The middle section of a demolition robot's arm is a welded box. This is its left side. Datum: the elbow axis, with the arm's length running forward.

- Elbow: a tube of 110 mm outside diameter passes through and is welded in. It puts up to 109 kN on this side.
- Wrist: a turned boss with a 68 mm spigot, 2,310 mm ahead on the same line.
- Plates 220 mm wide and 10 mm thick lie on the upper and lower edges and close the box; the opposite side matches this one.
- A cylinder pushes from below at 1,085 mm. The box bends most there, with at most 82 kNm.
- Two pipe clamps need M8 threads: 410 and 985 mm ahead, each 24 mm above and 32 mm below the line.
- Debris and rain. 60 a year.

Bending at the cylinder sets the depth. There the side is 143 mm high, and with 10 mm walls the box has a section modulus of 376 cm³. So 82 kNm makes about 218 MPa, and the cylinder's thrust along the arm up to 30 MPa more, which calls for S355 with its yield of 355.

The outline is two arcs joined by straight lines: 80 mm radius at the elbow and 62 mm at the wrist. The edges stay straight for the closing plates, and the arm gets lighter toward its tip.

At the elbow a 110.4 mm hole leaves a ring 24.8 mm wide. Its two limbs have 496 mm², so 109 kN makes 220 MPa even without help from the welded tube. The wrist's hole is 68.4 mm; both have 0.4 mm of clearance for assembly.

The clamp threads lie near mid-height, where the bending stress is under half its peak. The plate is laser-cut, then drilled and tapped, with no bends.

CAD program (FreeCAD, mm):

```python
"""Arm 2 side left."""

import FreeCAD as App
import Part
from FreeCAD import Vector
from math import acos, cos, sin

SLIP = 0.4  # a cut hole over the boss or pin that it takes
MAIN_PIN = 60
ARM_PIN = 50
LEG_PIN = 40
SPIGOT_OD = {MAIN_PIN: 90, ARM_PIN: 68, LEG_PIN: 58}
HUB_OD = {MAIN_PIN: 110, ARM_PIN: 80, LEG_PIN: 70}
ARM2 = 2310
ARM2_WALL = 10
ARM2_ROOT_R = 80
ARM2_TIP_R = 62
PIPE_PITCH = 56
PIPE_Y = -4
PIPE_CLAMPS, PIPE_CLAMP_SCREWS = (410, 985), [(0, PIPE_Y + PIPE_PITCH / 2), (0, PIPE_Y - PIPE_PITCH / 2)]


def profile(length, root_r, tip_r):
    """The face inside an outline of two lobes, the root one at the origin."""
    angle = acos((root_r - tip_r) / length)
    c, s = cos(angle), sin(angle)
    root_top = Vector(root_r * c, root_r * s, 0)
    root_bottom = Vector(root_r * c, -root_r * s, 0)
    tip_top = Vector(length + tip_r * c, tip_r * s, 0)
    tip_bottom = Vector(length + tip_r * c, -tip_r * s, 0)
    edges = [
        Part.Arc(root_top, Vector(-root_r, 0, 0), root_bottom).toShape(),
        Part.LineSegment(root_bottom, tip_bottom).toShape(),
        Part.Arc(tip_bottom, Vector(length + tip_r, 0, 0), tip_top).toShape(),
        Part.LineSegment(tip_top, root_top).toShape(),
    ]
    return Part.Face(Part.Wire(edges))


def drill(shape, diameter, points=((0, 0),)):
    for x, y in points:
        shape = shape.cut(Part.makeCylinder(diameter / 2, ARM2_WALL + 2, Vector(x, y, -1)))
    return shape


def make_arm_2_side_right():
    part = profile(ARM2, ARM2_ROOT_R, ARM2_TIP_R).extrude(Vector(0, 0, ARM2_WALL))
    part = drill(part, HUB_OD[MAIN_PIN] + SLIP)
    return drill(part, SPIGOT_OD[ARM_PIN] + SLIP, [(ARM2, 0)])


part = make_arm_2_side_right()
part = drill(part, 8, [(u + x, y) for u in PIPE_CLAMPS for x, y in PIPE_CLAMP_SCREWS])

result = part
Part.show(result)
```
